This is the hub of a rotary toolholder tray that turns on a fixed 60 mm column. Heights are from the upper face of the thrust bearing that carries it.

- Four arms, 40 mm high, are welded on at 90°. Their roots are coped to 68 mm diameter, with undersides at +77.5.
- An index ring, 71 H6 bore and 5.6 mm thick, is pressed on with its underside at 0. It carries about 1,800 N and must not slip at 11 Nm.
- The hub centres the bearing's upper washer, 70 mm bore, and must lift out of it. The bearing's seat is at −18.
- Two plastic bushes, 64.1 mm outside and 16 mm long, are centred at −8.5 and +166.5. Each has a 64.7 mm bead, 3.7 mm long, at its inner end.
- Tilting moment from the arms: 155 Nm.
- The frame is powder-coated after welding.
- 1,000 a year.

All the interfaces are round and share one axis, so the sleeve is turned from S355 tube, 75 mm outside. The tube's own surface stays as a band between the ring and the arms. Its upper shoulder sets the arms' height for welding, and its lower one stops the ring.

Above the band the sleeve is 68 mm outside and 62 mm inside. The bushes take 155 / 0.175 = 886 N each, which bends this 3 mm wall with less than 10 MPa. The bore clears the column by 1 mm all round.

The ring's seat is 71.06 mm, a press fit. Below it, 69.98 mm slips into the bearing washer, with a tapered tip to find the bore. Each end has a 64 mm recess for a bush, with a groove 65 mm wide across and 4 mm long that catches the bead. The sleeve ends 1.5 mm above the bearing's seat. The ring and bearing seats are well below the arms' welds, and are masked for coating. The bore is plugged at both ends, since powder in the recesses would squeeze the bushes onto the column.

CAD program (OpenSCAD, mm):

```openscad
// Hub sleeve. Its seats and the ring's shoulder lie at the ends, away from the arms' welds.
// z = 0 is its lower end, 16.5 mm below the bearing's upper face.

$fn = 96;

TUBE_H = 40;
SHEET = 2;
GRID = 25;
BUSH_D = 64;
BUSH_L = 16;
SLEEVE_D = 68;
SLEEVE_BORE = 62;
SLEEVE_L = 7 * GRID + BUSH_L;
GROOVE_D = 65;
GROOVE_W = 4;
BAND_D = 75;  // the tube as drawn: a shoulder for the arms above and for the index ring below
// slip fit in the thrust bearing, so that the tray lifts off
SEAT_D = 69.98;
SEAT_TIP_D = 67.5;
SEAT_LEAD = 3.5;
CHAMFER = 0.5;
RING_BORE = 71;
RING_T = 5.6;
RING_TIGHT = 0.06;
// names ending in _Z are heights above the underside of the collar that carries the bearing
RECESS_Z = 40;
PIN_Z = 12;
BEARING_H = 18;
SLEEVE_Z = PIN_Z + 1.5 * GRID - BUSH_L / 2;  // both bushes run midway between the column's holes
HUB_PROUD = 55;  // above the deck
DECK_Z = SLEEVE_Z + SLEEVE_L - HUB_PROUD - SHEET;
FRAME_Z = DECK_Z - TUBE_H;
RING_Z = RECESS_Z + BEARING_H;  // the whole index lies below the holders' pull studs
// on the sleeve
SEAT_L = RING_Z - SLEEVE_Z;
BAND_FOOT = RING_Z + RING_T - SLEEVE_Z;
BAND_TOP = FRAME_Z - SLEEVE_Z;

ring = (RING_BORE + RING_TIGHT) / 2;
eps = 0.01;

module body() {
    rotate_extrude()
        polygon([
            [0, 0], [SEAT_TIP_D / 2, 0], [SEAT_D / 2, SEAT_LEAD], [SEAT_D / 2, SEAT_L],
            [ring, SEAT_L + 2 * CHAMFER], [ring, BAND_FOOT], [BAND_D / 2, BAND_FOOT], [BAND_D / 2, BAND_TOP],
            [SLEEVE_D / 2, BAND_TOP], [SLEEVE_D / 2, SLEEVE_L - CHAMFER],
            [SLEEVE_D / 2 - CHAMFER, SLEEVE_L], [0, SLEEVE_L]
        ]);
}

// bush seat, open at z = 0, with a chamfered mouth
module bush_seat() {
    translate([0, 0, -eps]) {
        cylinder(d = BUSH_D, h = BUSH_L + eps);
        cylinder(r1 = BUSH_D / 2 + CHAMFER + eps, r2 = BUSH_D / 2, h = CHAMFER + eps);
    }
    // groove at the inner end
    translate([0, 0, BUSH_L - GROOVE_W])
        cylinder(d = GROOVE_D, h = GROOVE_W);
}

difference() {
    body();
    translate([0, 0, -eps])
        cylinder(d = SLEEVE_BORE, h = SLEEVE_L + 2 * eps);
    bush_seat();
    translate([0, 0, SLEEVE_L])
        mirror([0, 0, 1])
            bush_seat();
}
```
